The camera of a pipe crawler tilts in a fork, and its steel face, with the window 4 mm deep in it, stands level with the fork's two tips, where it would be first to strike a wall. Each tip needs a bumper. Measured from the head's roll axis, a tip spans 24.5 to 31 mm sideways, and the camera sweeps everything inside 24.5. A cheek cover with a 43 mm outer radius ends 11 mm behind the tip, and the bumper should carry on its outline. Two M2 x 5 screws enter the tip's outer side, 6 mm behind its end and 25.5 mm above and below the axis. Knocks reach 100 N. The bumper must stay out of the picture and survive sewage. 200 a year.

The bumper is L-shaped in plan. One leg lies on the fork's outer side and meets the cheek cover. The other wraps the tip and stands 8 mm ahead of it, so a wall touches nylon before glass while the camera looks ahead. The rim of the camera's face lies 40 mm ahead of the tilt axis and 40 mm above and below it, so it swings out to 56.6 mm, while the nylon ends at 48 mm. Tilted between 13 and 77 degrees, the steel rim therefore strikes first, and the camera must look straight ahead when the crawler nears a wall. A frontal knock is pressed onto the fork's end and, down the outer leg, onto the end of the cheek cover, which the head's collar backs, not into the two small screws.

The inner face starts at 24.5 mm, clear of the camera, and flares outward by about 5 mm towards the front to keep out of the view. Outside it follows the 43 mm radius, with an 8 mm rounding at the front that slides over pipe joints.

The screws are countersunk, and their heads lie flush with the floors of two 5 mm wells, 32.5 mm sideways from the axis. Each floor is only 1.5 mm of nylon, because the screws are only 5 mm long, and 3.5 mm of them must enter the fork. At 25.5 mm above and below the axis the round falls away beside the wells. Cylinder heads on the same floors would stand 0.9 mm proud of the 43 mm radius at their outer edges, where they could catch on pipe joints. The outer edge of a countersunk head, up to 4.5 mm wide, lies at √(32.5² + 27.75²) = 42.7 mm, which is 0.3 mm under the round.

PA12 is tough and indifferent to sewage. Printing it from powder needs no mould, which 200 pieces a year would hardly repay. The shape suits either side when turned over.

CAD program (CadQuery, mm):

```python
"""Bumper. Y runs along the head's roll axis, and the front looks toward -Y; the fork's tip ends at Y = -185. X points outward from the axis."""

import cadquery as cq

BUMPER_SCREW = 2  # countersunk, M2
CLEAR = 2.4
HEAD_R = 43
HEAD_TO = -174
FORK_IN = 24.5
FORK_OUT = 31
FORK_TO, BUMPER_TO, BUMPER_FLARE, BUMPER_SCREWS = -185, -193, 6, [(-179, 25.5), (-179, -25.5)]
BUMPER_WELL = 5  # lets the countersunk heads down to their seats, under the round

CHEEK_SEAT = FORK_OUT + 1.5


def make_bumper():
    profile = (
        cq.Workplane("XY")
        .polyline([
            (FORK_OUT, HEAD_TO), (FORK_OUT, FORK_TO), (FORK_IN, FORK_TO), (FORK_IN, FORK_TO - 1),
            (FORK_IN + BUMPER_FLARE, BUMPER_TO - 1), (HEAD_R + 1, BUMPER_TO - 1), (HEAD_R + 1, HEAD_TO),
        ])
        .close()
        .extrude(HEAD_R, both=True)
    )
    seat = cq.Workplane("YZ", origin=(CHEEK_SEAT, 0, 0))
    wells = seat.pushPoints(BUMPER_SCREWS).circle(BUMPER_WELL / 2).extrude(HEAD_R - CHEEK_SEAT)
    socket = cq.Workplane("YZ", origin=(FORK_IN, FORK_TO - 4, 0)).circle(3.5 / 2).extrude(4.5)

    return (
        cq.Workplane("XZ", origin=(0, HEAD_TO, 0))
        .circle(HEAD_R)
        .extrude(HEAD_TO - BUMPER_TO)
        .faces("<Y")
        .edges()
        .fillet(8)
        .intersect(profile)
        .cut(wells)
        .cut(socket)
        .copyWorkplane(cq.Workplane("YZ", origin=(CHEEK_SEAT, 0, 0)))
        .pushPoints(BUMPER_SCREWS)
        .cskHole(CLEAR, 2.25 * BUMPER_SCREW + 0.1, 90)
    )


result = make_bumper()
```
